A pipette measures by how far one small pin moves through a seal. Its diameter is the instrument's accuracy.

- It must sweep 51 µL in a stroke of 8.0 mm.
- Datum: the pin's top end. A PVDF flange encloses the top 5 mm, pushes the pin down and draws it back against up to 2.5 N of seal drag.
- The seal is a greased FKM O-ring, bore 2.8 mm and cord 1.5 mm, in a gland 5.5 mm in diameter. Over the full travel it touches the pin from 16.9 to 29.7 mm below the datum, and must never run off the end.
- Below the seal is an air channel. At full travel it is 3.2 mm wide at 33 mm below the datum and narrows by 0.02 mm per mm.
- The pin is pushed through the seal at assembly, and again after each cleaning.
- Sample vapour, ethanol, 121 °C steam. 50,000 pins a year.

51 µL over 8.0 mm is an area of 6.38 mm², so the diameter is 2.85 mm. An error of 0.005 mm on it changes the volume by 0.35%, which asks for grinding. A plain pin can be ground centreless, quickly and over its whole length, then polished for the seal. Stainless 316 stands steam and vapour.

The pin is 33 mm long. At the top of its travel, 3.3 mm still stands below the seal, of which 0.6 mm is chamfer. At the bottom it has about 0.18 mm of room on each side in the air channel.

Both ends have a chamfer 0.3 mm deep and 0.6 mm long. It brings the end down to 2.25 mm. The gland closes the 2.8 mm ring to about 2.5 mm, so the pin still enters without cutting it.

A groove, 1 mm wide and 2.2 mm in diameter, lies 2 mm below the top. The flange is moulded around the pin and fills it. The drag of 2.5 N on 2.6 mm² is only 1 MPa.

The part in build123d (millimetres):

```python
"""Piston. It stands on z = 0; its top end, the datum, is at z = 33."""

from build123d import *

PISTON_D = 2.85
PISTON_L = 33
PISTON_CHAMFER = (0.3, 0.6)
PISTON_GROOVE = (2.2, 1, 2)  # holds the flange: diameter, width, distance from the piston's top


def outline(*points, plane=Plane.XZ):
    """A face through the points: (radius, z) for a revolve."""
    return plane * Face(Wire.make_polygon(points))


# A ground pin, with a lead-in for the seal and a groove for the flange
(d, width, below), (depth, length), r = PISTON_GROOVE, PISTON_CHAMFER, PISTON_D / 2
with BuildPart() as piston:
    revolve(outline((0, 0), (r - depth, 0), (r, length), (r, PISTON_L - length), (r - depth, PISTON_L), (0, PISTON_L)))
    with BuildSketch(Plane.XY.offset(PISTON_L - below)):
        Circle(PISTON_D)
        Circle(d / 2, mode=Mode.SUBTRACT)
    extrude(amount=-width, mode=Mode.SUBTRACT)

result = piston.part
```
